Standing on a race car's flat chassis plate, this part holds the 3 mm vertical kingpin on which a front wheel's knuckle steers up to 31 degrees. With the datum on the floor under the kingpin and y outward, the plate's top is at z = 15, with M3 clearance holes at y = -31.5 and -17.5 and 3.1 mm holes at y = -24.5 and -10.5; the screws end at z = 20, and clips that bear at z = 18.2 and 46.8 keep the kingpin in; the knuckle is 20 mm high, centred at z = 32.5, and its 14 mm axle barrel lies 8 mm behind the kingpin and starts at y = -2. The wheel's inner face is 6 mm outside the kingpin and swings with it, the tyre carries up to 4.5 N at y = 19, and 2,000 are needed a year, the same for left and right.

Two lugs, a web and a foot make a C that moulds in one piece, and glass-filled nylon gives it stiffness. It is symmetrical fore and aft, so turning it round serves the other side.

The lugs are 20.3 mm apart, which leaves the knuckle 0.15 mm at each end. Both are drilled 3.1 mm in one pass, so the kingpin stands true. Flared lips guide the knuckle in.

The part is 9 mm wide with a rounded outer end, which stays about 1.5 mm short of the plane of the wheel's inner face at any lock. The web stands 6.5 mm inboard, so the barrel clears it at 31 degrees. It is 4 mm thick: 4.5 N at 27.5 mm gives 124 N mm, or about 5 MPa, before counting the 3 mm rib behind it.

Two pegs under the foot place it, and two holes take M3 inserts: one through the 4.3 mm foot, one 5.8 mm deep in a boss beside the web. A blow on the wheel from ahead twists the web, one from the side bends it, and both need a test.

The part in CadQuery (millimetres):

```python
"""Knuckle support. The origin is on the floor under the kingpin; y points outward."""

import cadquery as cq

DRAFT = 0.5
WALL = 4  # loaded walls of glass-filled nylon
FLANGE = 4.3  # feet that take an insert
INSERT_D = 4
PEG_D = 2.95
PEG_L = 2.4
TYRE_D = 65
AXLE_Z = TYRE_D / 2
CHAMFER = 0.3
PLATE_Z, PLATE_T = 12, 3
DECK = PLATE_Z + PLATE_T
KINGPIN_BORE = 3.1
KNUCKLE_H = 20
KNUCKLE_PLAY = 0.15
LUG_Z = KNUCKLE_H / 2 + KNUCKLE_PLAY
SUPPORT_W, SUPPORT_WEB, SUPPORT_FOOT, SUPPORT_SCREWS, SUPPORT_PEGS = 9, -6.5, -36, (-31.5, -17.5), (-24.5, -10.5)  # from the kingpin
SUPPORT_RIB_T, SUPPORT_RIB_END, SUPPORT_BOSS_D, SUPPORT_HOLE_L = 3, -28.5, 7.4, 5.8
LEAD_IN = 0.5  # sets the flare of the lips that guide the knuckle in


def outline(corners):
    """A polygon of (u, v) or (u, v, corner radius)."""
    points = [c[:2] for c in corners]
    sketch = cq.Sketch().polygon(points + points[:1])
    for u, v, radius in (c for c in corners if len(c) == 3):
        sketch = sketch.reset().vertices(cq.selectors.NearestToPointSelector((u, v, 0))).fillet(radius)
    return sketch.reset()


def peg():
    """It hangs under z = 0."""
    return solid_section([(PEG_D / 2 - 0.4, -PEG_L), (PEG_D / 2 - 0.02, 0.6 - PEG_L), (PEG_D / 2, 0)])


def insert_hole(depth, d=INSERT_D):
    """Its mouth is at z = 0."""
    return solid_section([(d / 2 + CHAMFER, 0), (d / 2, CHAMFER), (d / 2, depth)])


def solid_section(profile):
    """A round piece from its (radius, z) profile."""
    points = [(0, profile[0][1]), *profile, (0, profile[-1][1])]
    return cq.Workplane("XZ").polyline(points).close().revolve(360, (0, 0), (0, 1))


drilled = True

low, high, web, tip = AXLE_Z - LUG_Z, AXLE_Z + LUG_Z, SUPPORT_WEB, SUPPORT_W / 2
ramp, flare = tip - 1.5, 2.5 * LEAD_IN

profile = outline([(SUPPORT_FOOT, DECK - 2), (web, DECK - 2), (web, low - WALL, 0.8), (tip + 1, low - WALL), (tip + 1, low - flare), (ramp, low), (web, low, 1),
                   (web, high, 1), (ramp, high), (tip + 1, high + flare), (tip + 1, high + WALL), (web - WALL, high + WALL, 4), (web - WALL, DECK + FLANGE, 1.5),
                   (SUPPORT_FOOT, DECK + FLANGE)])
plan = (
    cq.Workplane("XY", origin=(0, (SUPPORT_FOOT + tip) / 2, DECK))
    .box(SUPPORT_W, tip - SUPPORT_FOOT - 0.4, TYRE_D, centered=(True, True, False))
    .edges("|Z")
    .fillet(tip - 0.5)
)
rib = (
    cq.Workplane("YZ")
    .placeSketch(outline([(SUPPORT_RIB_END, DECK + 1), (web - 1, DECK + 1), (web - 1, high), (web - WALL, high), (SUPPORT_RIB_END, DECK + FLANGE)]))
    .extrude(SUPPORT_RIB_T / 2, both=True, taper=DRAFT)
)
boss = cq.Workplane(
    obj=cq.Solid.makeCone(SUPPORT_BOSS_D / 2, SUPPORT_BOSS_D / 2 - 0.2, SUPPORT_HOLE_L + 1, pnt=cq.Vector(0, SUPPORT_SCREWS[1], DECK + 1))
)

support = (
    cq.Workplane("YZ")
    .placeSketch(profile)
    .extrude(tip, both=True, taper=DRAFT)
    .intersect(plan)
    .union(rib)
    .union(boss)
)
if drilled:
    support = support.cut(cq.Workplane("XY").circle(KINGPIN_BORE / 2).extrude(TYRE_D))
for y in SUPPORT_SCREWS:
    support = support.cut(insert_hole(SUPPORT_HOLE_L).translate((0, y, DECK)))
for y in SUPPORT_PEGS:
    support = support.union(peg().translate((0, y, DECK)))

result = support
```
